- A moving tail surface for a small UAV. One piece serves as the left elevator half, a second as the left rudder.
- Datum: hinge axis, at the surface's inboard end; s runs outboard.
- Fixed panel ahead: 4 mm thick, its rear face 2.4 mm ahead of the axis.
- Hinge lugs, reaching 2.5 mm behind the axis, the middle one 4 mm thick: one ends at s = −0.3, one spans s = 47.7 to 52.7, one starts at s = 133.
- Drive: a 2 mm aluminium rod, pushed in from outboard, with 8 mm flats centred at s = 23.5 and 92.5. It must stay free in the lugs.
- The propeller sweeps past 30 mm behind the axis.
- Travel: up to 27° each way. Air load: 11 N mm at 30 m/s.
- Mass counts double here, far behind the balance point.
- 400 a year.

Every gram here needs nearly another in the nose, so the strip is a thin PETG shell: a 0.4 mm floor, three hollow cells on each side of the middle lug and a trailing edge 1.2 mm thick. It prints on its flat underside with the strands along the span.

It is 132.7 mm long and ends 17.5 mm behind the axis, well clear of the propeller. The nose is a 2 mm radius about the axis, so its gap stays at 0.4 mm at any angle. A notch clears the middle lug by 0.3 mm a side and reaches 3.5 mm behind the axis. The lug's corner lies 3.2 mm from the axis, so it never touches. Behind the notch the strip runs on in one piece.

The rod's bore is 2.2 mm, with a sloped roof because it lies flat in the print. Glue enters through two 1.5 mm ports over the rod's flats, after the strip is set level.

The model, in FreeCAD:

```python
"""Left tail strip: x aft and z up from the hinge axis. The right strip is drawn first, from y = 35.5 outboard, then mirrored, so s = -y - 35.5."""

import FreeCAD as App
import Part
from FreeCAD import Vector

GAP = 0.3  # at the ends of a control surface
RING_END = 468
WING_T = 5.6
ROD_CHAMFER = 0.3
GLUE_BORE = 2.2
PORT_D = 1.5
STRIP_PORTS = (59, 128)
TAIL_X = 465.5
TAIL_T = 4
TAIL_TRAIL = 17.5
TAIL_EDGE = 1.2
STRIP_FROM = 35.5
STRIP_TO = 168.2
LUG_L = 5
LUG_BACK = RING_END - TAIL_X
MID_LUG = 83.2
STRIP_FLOOR, STRIP_CELLS = 0.4, ((1.7, 6.4, 1), (6.9, 10.9, 0.4), (11.4, 14.8, -0.6))  # from, to, roof


def block(x0, x1, y0, y1, z0, z1):
    return Part.makeBox(x1 - x0, y1 - y0, z1 - z0, Vector(x0, y0, z0))


def bore(y, d, length, lead):
    """A hole along the hinge axis from y inboard, with a lead-in at its mouth."""
    r = d / 2
    points = [
        Vector(0, y, 0),
        Vector(0, y, r + lead),
        Vector(0, y - lead, r),
        Vector(0, y - length, r),
        Vector(0, y - length, 0),
    ]
    profile = Part.Face(Part.makePolygon(points + points[:1]))
    return profile.revolve(Vector(0, 0, 0), Vector(0, 1, 0), 360)


def along_y(wire, length):
    return Part.Face(wire).extrude(Vector(0, length, 0))


def glue_port(x, y, z):
    """From a surface's bore out through its nose, low in the hinge gap."""
    return Part.makeCylinder(PORT_D / 2, WING_T, Vector(x, y, z), Vector(-1, 0, -1))


def bore_roof(r):
    """A bore that lies in the print is roofed by two slopes and a short bridge."""
    return [(-r * 0.7, r * 0.7), (r * 0.7, r * 0.7), (r * 0.41, r), (-r * 0.41, r)]


def make_right_tail_strip():
    """Elevator half or rudder."""
    t, length = TAIL_T / 2, STRIP_TO - STRIP_FROM
    spans = ((STRIP_FROM, MID_LUG - GAP), (MID_LUG + LUG_L + GAP, STRIP_TO))

    top = Vector(0, STRIP_FROM, t)
    nose = Vector(-t, STRIP_FROM, 0)
    bottom = Vector(0, STRIP_FROM, -t)
    trail_low = Vector(TAIL_TRAIL, STRIP_FROM, -t)
    trail_high = Vector(TAIL_TRAIL, STRIP_FROM, TAIL_EDGE - t)
    section = Part.Wire([
        Part.Arc(top, nose, bottom).toShape(),
        Part.LineSegment(bottom, trail_low).toShape(),
        Part.LineSegment(trail_low, trail_high).toShape(),
        Part.Arc(trail_high, Vector(9, STRIP_FROM, 1.15), top).toShape(),
    ])
    strip = along_y(section, length)

    notch = LUG_BACK + 1
    strip = strip.cut(block(-t - 1, notch, MID_LUG - GAP, MID_LUG + LUG_L + GAP, -t - 1, t + 1))
    for start, end in spans:
        strip = strip.cut(bore(end, GLUE_BORE, end - start, ROD_CHAMFER))
    points = [Vector(x, STRIP_FROM, z) for x, z in bore_roof(GLUE_BORE / 2 + 0.01)]
    strip = strip.cut(along_y(Part.makePolygon(points + points[:1]), length))
    for y in STRIP_PORTS:
        strip = strip.cut(glue_port(0, y, 0))
    for front, back, roof in STRIP_CELLS:
        for start, end in spans:
            strip = strip.cut(block(front, back, start + 0.9, end - 0.9, STRIP_FLOOR - t, roof))
    return strip


part = make_right_tail_strip()

result = part.mirror(Vector(0, 0, 0), Vector(0, 1, 0))
Part.show(result)
```
